Seal a motor's terminal box to the housing under it, to IP67 and against oil, 20,000 times a year. Take the connector's axis as origin, with x toward the drive end: the box's foot reaches from x = −22 to 3.5 and 28.5 mm to each side, with M3 screws at x = −18.5 and 0, 25 mm to each side; its window for four motor leads is 10.5 × 16 mm about x = −6.25, and the housing has a recess below of 17.5 × 42 mm about x = −9.25. The joint closes to 0.8 mm, and the leads must not rub on the window's metal edge.

A flat joint with a set gap suits sheet rubber. NBR stands oil, and a steel-rule die cuts it cheaply. At 1 mm thick it is squeezed by 20% when the joint closes to 0.8 mm.

The outline follows the foot, 25.5 × 57 mm. Outside the housing's recess that leaves about 4 mm of sealing land along the sides and 7.5 mm at the ends, where the screws pass through 3.4 mm holes.

The window is smaller than the box's: 8.5 × 14 mm. A lip 1 mm wide therefore stands inside the metal's lower edge all round, and there the leads touch rubber first. The lip doesn't guard the window's upper edge, 2.5 mm higher at the top of the box's floor. Two of the connector's solder cups stand at x = 4, which is 5 mm ahead of the window, and their leads can rub on that edge as they come back over it. The gasket alone therefore doesn't keep the leads off the metal, and a heat-shrink sleeve on each lead, from its cup down through the window, is asked of the leads' designer. It is 50 mm long: the way takes about 22 mm, and the rest covers the slack that lets the connector be lifted for soldering. A 4.8 mm sleeve that shrinks 3:1 passes over the 3.6 mm cup and grips the 2.2 mm lead. A sleeved lead is about 3.4 mm thick, so the four pass the gasket's window two by two, in 6.8 mm of its 8.5 mm. Each sleeve is slid on before its lead is soldered, and shrunk before the next lead's turn, as four unshrunk ones would crowd the window. The corners of the gasket's window are rounded to 3.5 mm so that they don't start a tear.

The model, in build123d:

```python
"""Box gasket."""

from build123d import *

GASKET_T = 1
BOX_FOOT, BOX_FOOT_W, BOX_SCREW_X, BOX_SCREW_Y = (-22, 3.5), 57, (-18.5, 0), 25
WINDOW_X = (-12.5, -2)
BOX_WINDOW_W = 14
GASKET_LIP = 1
BOX_SCREWS = [(x, side * BOX_SCREW_Y) for x in BOX_SCREW_X for side in (1, -1)]


def box_foot(z=0):
    with BuildSketch(Plane.XY.offset(z)) as foot:
        with Locations((sum(BOX_FOOT) / 2, 0)):
            RectangleRounded(BOX_FOOT[1] - BOX_FOOT[0], BOX_FOOT_W, 2.5)
    return foot.sketch


def box_window(z=0, wider=GASKET_LIP):
    """It is narrower in the gasket, whose lip keeps the leads off the metal's lower edge."""
    with BuildSketch(Plane.XY.offset(z)) as window:
        with Locations((sum(WINDOW_X) / 2 + 1, 0)):
            RectangleRounded(WINDOW_X[1] - WINDOW_X[0] - 2 + 2 * wider, BOX_WINDOW_W + 2 * wider, 3.5 + wider)
    return window.sketch


with BuildPart() as gasket:
    extrude(box_foot(), GASKET_T)
    extrude(box_window(wider=0), GASKET_T, mode=Mode.SUBTRACT)
    with Locations(BOX_SCREWS):
        Hole(3.4 / 2)

result = gasket.part
```
